Wanted: the rudder blade of a small submarine, turning ±35° behind the propeller. Heights are from the hull's axis, other distances from the rudder's axis.

- Space: from 54 mm below to 52 mm above, with fixed edges 4 mm ahead of the axis near both ends.
- Bush flanges, 6 mm across and 3 mm high, stand into this space at both ends.
- A 3 mm steel stock runs right through. It has 1 mm cross holes at 41 and 45 above.
- A horn 14 mm tall, held by two 2 x 6 mm thread-forming screws through its 1.5 mm foot, stands on the port side. Its ball must lie 38 above and 17 to port. Seen from the side, the foot reaches aft in line with the rod, which falls 12° toward the bow: the screws sit 8 and 14 mm behind the ball along that line, and 2.5 mm below it.
- Water pushes with 2 N, 17 mm behind the axis. If the blade jams, the rod pulls with up to 47 N.
- Fresh water, painted, one a year.

The ball's place and the horn's height put the blade's side 3 mm from its middle, so it is 6 mm thick. That also leaves at least 1.2 mm of nylon round the stock's bore. It is printed in PA12: one piece, with a long bore that would be hard to drill straight.

The blade is 37 mm long and 104 mm high, and 1 mm free at top and bottom. Its front edge is round about the stock, so it keeps 1 mm off the fixed edges at every angle. Notches at both ends clear the bush flanges by 0.3 mm.

Only 12 mm at each end of the bore is reamed to fit the stock, and the middle is opened to 3.6 mm. The horn drives the blade directly, so two 1 mm pins need only keep the stock in place. The horn's screws enter 4.5 mm, in pilot holes that stop 0.9 mm short of the far side.

CAD program (OpenSCAD, mm):

```openscad
// Rudder. x runs forward from 36 mm behind its axis, y to port, and z up from the hull's axis.

$fn = 96;
eps = 0.01;

TAIL_PLAY = 0.3;  // between each notch's floor and its bush flange
PILOT_D = 1.5;  // for 2 mm thread-forming screws in nylon
TRAY_Z = -24;
TRAY_T = 3;
TRAY_TOP = TRAY_Z + TRAY_T;
FIN_AFT = 2;
FIN_HEAD_Z = 52;
SKEG_HEEL_Z = -54;
STOCK_X = 36;
PIVOT_D = 3;
PIN_D = 1;
STOCK_FIT_L = 12;  // the rudder fits its stock at both ends only
STOCK_RELIEF = 3.6;
PIVOT_FLANGE = 6;
PIVOT_FLANGE_L = 3;
RUDDER_T = 6;
RUDDER_TAIL_T = 2;
RUDDER_CREASE_X = 19;
RUDDER_PINS = [45, 41];
SERVO_X = 222;
SERVO_Y = 23;
ARM_TOP = 16.6;
RUDDER_ARM = 13;
HORN_H = 14;
HORN_HOLES = [[8, -2.5], [14, -2.5]];
HORN_PILOT_L = 5.1;
BALL_W = 6;
BALL_Z = TRAY_TOP + ARM_TOP + BALL_W / 2;
RUDDER_ROD = [[STOCK_X, RUDDER_T / 2 + HORN_H, 38], [SERVO_X, SERVO_Y - RUDDER_ARM, BALL_Z]];
STOCK_FITS = [SKEG_HEEL_Z + PIVOT_FLANGE_L + TAIL_PLAY, FIN_HEAD_Z - PIVOT_FLANGE_L - TAIL_PLAY];  // the floors of the rudder's notches

low = SKEG_HEEL_Z + 1;
high = FIN_HEAD_Z - 1;

// A horn stands in line with its rod, its foot aft of the ball, on the port face.
module rudder_horn_place() {
    way = RUDDER_ROD[1] - RUDDER_ROD[0];
    translate(RUDDER_ROD[0] - [0, HORN_H, 0])
        rotate([-90, 0, 0])
            rotate(atan2(way.z, -way.x))
                children();
}

module rudder_profile() {
    tail = FIN_AFT + RUDDER_TAIL_T / 2;
    polygon([
        [tail, RUDDER_TAIL_T / 2],
        [tail, -RUDDER_TAIL_T / 2],
        [RUDDER_CREASE_X, -RUDDER_T / 2],
        [STOCK_X, -RUDDER_T / 2],
        [STOCK_X, RUDDER_T / 2],
        [RUDDER_CREASE_X, RUDDER_T / 2]
    ]);
    translate([STOCK_X, 0]) circle(d = RUDDER_T);
    translate([tail, 0]) circle(d = RUDDER_TAIL_T);
}

module rudder() {
    difference() {
        translate([0, 0, low])
            linear_extrude(high - low)
                rudder_profile();

        // notches for the bushes
        for (z = [SKEG_HEEL_Z, FIN_HEAD_Z])
            translate([STOCK_X, 0, z])
                cube([PIVOT_FLANGE + 1.2, 2 * RUDDER_T, 2 * (PIVOT_FLANGE_L + TAIL_PLAY)], center = true);

        // stock bore and its relief
        translate([STOCK_X, 0, low - eps])
            cylinder(d = PIVOT_D, h = high - low + 2 * eps);
        translate([STOCK_X, 0, STOCK_FITS[0] + STOCK_FIT_L])
            cylinder(d = STOCK_RELIEF, h = STOCK_FITS[1] - STOCK_FITS[0] - 2 * STOCK_FIT_L);

        // pin holes
        for (z = RUDDER_PINS)
            translate([STOCK_X, 0, z])
                rotate([90, 0, 0])
                    cylinder(d = PIN_D, h = 2 * RUDDER_T, center = true);

        // pilot holes for the horn's screws
        rudder_horn_place()
            for (p = HORN_HOLES)
                translate([p.x, p.y, -HORN_PILOT_L])
                    cylinder(d = PILOT_D, h = HORN_PILOT_L + eps);
    }
}

rudder();
```
